Closing the rear of a wall cabinet against dust and keeping its frame square is the job of this panel, which slides into grooves 3.5 mm wide and 6 mm deep round an opening 564 mm wide and 604 mm high. Measured from the opening's centre, two wall screws with 12 mm heads pass it 250 mm to each side and 272 mm up, inside the 18 mm square windows (corner radius 3 mm) of steel angles that lie on its front, and must be free to move anywhere in those windows; two 6 mm screws 264 mm to each side and 260 mm down clamp it to the wall through 6 mm pads. The cabinet hangs in a dry room, and 50,000 are made a year.

Groove floor to groove floor measures 576 x 616 mm. I cut the panel 1 mm smaller each way, 575 x 615 mm, so that it slides in freely and still sits at least 5 mm deep in every groove when pushed to one side.

It is 3 mm MDF, sawn, drilled in a jig and painted. That leaves 0.5 mm of play in the groove's width. The sheet needs no bending strength at the lower wall screws, because the pads back it there.

The upper holes are 24 mm. The corners of the windows lie 11.5 mm from their centres, so a round hole of 12 mm radius clears the whole window and is simpler to drill than a square. The lower holes are 8 mm, which gives a 6 mm screw 1 mm of room all round.

The model, in FreeCAD:

```python
"""Back."""

import FreeCAD as App
import Part
from FreeCAD import Vector

WIDTH = 600
HEIGHT = 640
BOARD = 18
INNER_W, INNER_H = WIDTH - 2 * BOARD, HEIGHT - 2 * BOARD
PITCH = 32
ROW_COUNT = 19
ROW_END = PITCH * (ROW_COUNT - 1) / 2
BACK_T, BACK_PLAY = 3, 1
GROOVE_DEPTH = 6
BACK_W, BACK_H = INNER_W + 2 * GROOVE_DEPTH - BACK_PLAY, INNER_H + 2 * GROOVE_DEPTH - BACK_PLAY
WALL_D, WALL_X, WALL_Z = 8, 264, 260  # for the buyer's two lower 6 mm wall screws and washers, which steady the foot
BRACKET_Z = ROW_END - PITCH / 2
WINDOW_X = 32
HANGER_D = 24
HANGER_X = INNER_W / 2 - WINDOW_X


def back_holes():
    """Diameter and places of the upper, then the lower holes; y points down."""
    return [(HANGER_D, [(x, -BRACKET_Z) for x in (-HANGER_X, HANGER_X)]), (WALL_D, [(x, WALL_Z) for x in (-WALL_X, WALL_X)])]


back = Part.makeBox(BACK_W, BACK_H, BACK_T, Vector(-BACK_W / 2, -BACK_H / 2, 0))
for dia, places in back_holes():
    holes = [Part.makeCylinder(dia / 2, BACK_T, Vector(x, y, 0)) for x, y in places]
    back = back.cut(holes)

result = back
Part.show(result)
```
